A fingertip slides this part up 1.6 mm in a pipette's knob to lock the volume dial. Both positions click, at about 5 N.

Zero is the sill of the shell's opening, on which it rests unlocked. The shell is 16.8 mm across. Its opening lies beyond a plane 4.8 mm from the axis. Behind the opening's edges a curved way, radius 5.6 to 7.1, continues to 3.6 mm from the axis. Below, a deck has a slot between radii 5.7 and 7.1, 5.0 wide at a 0.7 high ridge centred at −7.6. Above and below, each side flares 0.78 per mm.

The dial's crown, 14 mm across, has its underside at 12.0, with 20 notches 1.0 mm wide, 1.6 deep and open to 1.8 at the mouth. The cap's rim is at 13. Its bore is 15.3 across, and three snap beads narrow it evenly from the rim to 14.6 at 13.6.

The locked dial may see 0.15 N·m. Wiped with ethanol, not steamed; 20,000 a year.

Acetal suits a part that must slide, spring and hold, and moulding makes all three features in one piece.

Three teeth, 18 degrees apart, enter the dial's notches. At 6.4 mm radius 0.15 N·m is 23 N. One tooth, 0.8 mm thick and 1.7 long, would see 23 × 0.7 / 0.18 = 90 MPa, above acetal's yield; three sharing equally see 30. How evenly they share must be tested. Their points find the notches, and the nearly upright flanks do not cam out.

Locked, the teeth rise to 13.3, inside the cap's rim, where the cap's beads leave 7.47 mm radius. Their roots end at 7.55. At that length the tops would overlap the beads by 0.08 mm, and only the slider's 0.1 mm of inward play would let them pass. So the teeth are cut back to 7.2 mm radius above the lip, which ends at 11.1, and clear the beads by 0.27 mm. The crown reaches only 7.0, so they lose no hold, and their roots stay 1.7 long.

Wings 1.2 mm thick reach 1 mm behind each edge of the opening and keep the slider in. Two prongs, 9.1 long and 1.8 thick, hang through the deck's slot. Their bumps bend them 0.35 mm at the ridge, a strain of 1.5 × 1.8 × 0.35 / 8.4² = 1.3%.

The body ends at 10.4, so it meets the crown after 1.6 mm. Two scallops, 1.4 deep, leave a ridge for the fingertip within the shell's outline.

The model, in OpenSCAD:

```openscad
// Lock slider.

$fn = 96;
eps = 0.01;

CLICKS = 20;
TIP_SEAT = 7;
TIP_L = 50;
CONE_Z = TIP_L - TIP_SEAT;  // the cone's end, from which the pipette's heights count
SHELL_D = 16.8;
CROWN_D = 14;
LOCK_Z = CONE_Z + 222;
LOCK_X = 4.8;
LOCK_L = 10.4;
LOCK_LIP = 0.7;
LOCK_TRAVEL = 1.6;
GRIP_R = 1.9;
GRIP_DEPTH = 1.4;
GRIP_Z = [2.8, 8.7];
GRIP_FILLET = 1.2;
WING_BAND = [5.8, 7, 3.8];  // inner radius, outer radius, x
PRONG_BAND = [5.95, 6.9, 5.7];
PRONG_T = 1.8;
PRONG_L = 9.1;
RIDGE_Z = CONE_Z + 214.4;
RIDGE_Y = 2.5;
RIDGE_LAND = 0.7;
CLICK = 0.35;
RAMP = 2 * CLICK / (LOCK_TRAVEL - RIDGE_LAND);
LOCK_TOOTH = [[0.4, 0], [0.36, 1], [0.1, 1.3]];  // half width, height: the point finds a notch, and the flanks don't cam out
TOOTH_TOP_R = 7.2;  // above the lip the teeth end here, clear of the cap's beads

// The part of a ring that lies beyond x.
module band(inner, outer, x) {
    intersection() {
        difference() {
            circle(outer);
            circle(inner);
        }
        translate([x, -outer - 1]) square([outer, 2 * outer + 2]);
    }
}

// The whole outline, from the points of its right half.
function mirrored(half) =
    concat(half, [for (i = [len(half) - 1 : -1 : 0]) [-half[i][0], half[i][1]]]);

tip = RIDGE_Z - LOCK_TRAVEL / 2 - LOCK_Z;
face = RIDGE_Y - 0.1;
bump = RIDGE_Y + CLICK;

// they press against each other, so the slider's play takes nothing from the click
module prongs() {
    intersection() {
        rotate([90, 0, 90]) linear_extrude(SHELL_D)
            for (side = [0, 1]) mirror([side, 0])
                polygon([
                    [face - PRONG_T, eps],
                    [face - PRONG_T, -PRONG_L],
                    [bump - (PRONG_L + tip) * RAMP, -PRONG_L],
                    [bump, tip],
                    [face, tip + (bump - face) / RAMP],
                    [face, eps]
                ]);
        translate([0, 0, -PRONG_L]) linear_extrude(PRONG_L + eps)
            band(PRONG_BAND[0], PRONG_BAND[1], PRONG_BAND[2]);
    }
}

module tooth() {
    difference() {
        rotate([90, 0, 90]) linear_extrude(1.7)
            polygon(mirrored(concat([[LOCK_TOOTH[0][0], -eps]], LOCK_TOOTH)));
        translate([TOOTH_TOP_R - WING_BAND[0] - 0.05, -1, LOCK_LIP]) cube(2);
    }
}

module grips() {
    translate([SHELL_D / 2 - 0.05, -LOCK_L / 2]) square([5, 2 * LOCK_L]);
    for (z = GRIP_Z)
        translate([SHELL_D / 2 - GRIP_DEPTH + GRIP_R, z]) circle(GRIP_R);
}

module waves() {
    grips();
    // the ridge between the grips is rounded
    intersection() {
        offset(r = -GRIP_FILLET) offset(delta = GRIP_FILLET) grips();
        translate([SHELL_D / 2 - 3, GRIP_Z[0]]) square([6, GRIP_Z[1] - GRIP_Z[0]]);
    }
}

module lock() {
    difference() {
        union() {
            difference() {
                linear_extrude(LOCK_L + LOCK_LIP)
                    band(WING_BAND[0], SHELL_D / 2, LOCK_X + 0.1);
                // the lip passes outside the dial's crown
                translate([0, 0, LOCK_L])
                    cylinder(r = CROWN_D / 2 + 0.3, h = LOCK_LIP + eps);
            }
            // wings that hold it behind the edges of the shell's opening
            linear_extrude(LOCK_L)
                band(WING_BAND[0], WING_BAND[1], WING_BAND[2]);
        }
        rotate([90, 0, 0]) linear_extrude(16, center = true) waves();
    }
    for (i = [-1 : 1])
        rotate([0, 0, i * 360 / CLICKS])
            translate([WING_BAND[0] + 0.05, 0, LOCK_L]) tooth();
    prongs();
}

lock();
```
